Job: clamp a pair of ball screw bearings in their housing, and carry the rubber tube that stops a runaway slide.

The housing is 42 mm round with flats 32 apart, and has M3 threads at (±15.5, ±8) about the axis. The bearings' outer rings are 22 mm outside and about 18 inside, and stand 0.3 mm out of the housing's face. The inner rings turn and mustn't be touched. A 12 mm screw passes through the middle.

On the other side sits a polyurethane tube, 25 outside, 15 inside and 38 long. It has to stay in place without glue, and it swells when it is squeezed. The channel around is 46 round with flats 33 apart.

In service the screw presses the rings against this part with 400 N. A crash puts up to 2.2 kN on the tube. We build 300 a year.

Because the rings stand out 0.3 mm, the cover bears on them and not on the housing, and its screws bend it over them. I choose 7075-T6 for its high yield strength and make it 12 mm thick. It takes the housing's outline, so it needs no more room in the channel, and it is milled from plate in two set-ups.

On the bearing side, a recess 18.5 wide and 0.5 deep keeps it off the inner rings. On the other, a seat 24.7 wide and 4 deep grips the 25 mm tube by 0.3 mm; a 0.5 mm chamfer helps it in. Between the two, 7.5 mm of metal remains behind the tube.

The 15 mm bore matches the tube's and clears the screw by 1.5 mm all round. The M3 heads lie on the plain face. Their inner edges are 14.7 mm from the axis, which leaves the tube 2.2 mm to swell before it touches them.

The model, in build123d:

```python
"""Bearing cover."""

from build123d import *

CLEARANCE = {2.5: 2.9, 3: 3.4, 4: 4.5, 5: 5.5}
LEAD_IN = 0.5
BUFFER_GRIP = 0.3
END_BUFFER_D = 25
END_BUFFER_BORE = 15
END_BUFFER_SEAT = 4
HOUSING_D = 42
HOUSING_FLATS = 32
HOUSING_SHOULDER_D = 18.5
COVER_T = 12
RELIEF = 0.5  # beside a bearing's other ring


def fours(a, b):
    """The four places at plus and minus a, plus and minus b."""
    return [(-a, -b), (a, -b), (a, b), (-a, b)]


HOUSING_SCREWS = fours(15.5, 8)
DOWN = (Align.CENTER, Align.CENTER, Align.MAX)


def facing(way, at, points):
    """Places on the face at this coordinate that looks this way; points give the other two coordinates, in order."""
    k = "XYZ".index(way[1])
    normal = [float(way[0] + "1") * (i == k) for i in range(3)]
    return Locations(*[Plane((*p[:k], at, *p[k:]), z_dir=normal).location for p in points])


def blind_hole(d, depth):
    Cylinder(d / 2, depth, align=DOWN, mode=Mode.SUBTRACT)


def flatted_circle(d, flats):
    with BuildSketch() as shape:
        Circle(d / 2)
        Rectangle(2 * d, flats, mode=Mode.INTERSECT)
    return shape.sketch


with BuildPart() as cover:
    with BuildSketch():
        add(flatted_circle(HOUSING_D, HOUSING_FLATS))
        Circle(END_BUFFER_BORE / 2, mode=Mode.SUBTRACT)
        with Locations(*HOUSING_SCREWS):
            Circle(CLEARANCE[3] / 2, mode=Mode.SUBTRACT)
    extrude(amount=COVER_T)
    with facing("+Z", COVER_T, [(0, 0)]):
        blind_hole(HOUSING_SHOULDER_D, RELIEF)
    with facing("-Z", 0, [(0, 0)]):
        blind_hole(END_BUFFER_D - BUFFER_GRIP, END_BUFFER_SEAT)
    chamfer(cover.faces().sort_by(Axis.Z)[0].inner_wires().sort_by(SortBy.LENGTH)[-1].edges(), LEAD_IN)

result = cover.part
```
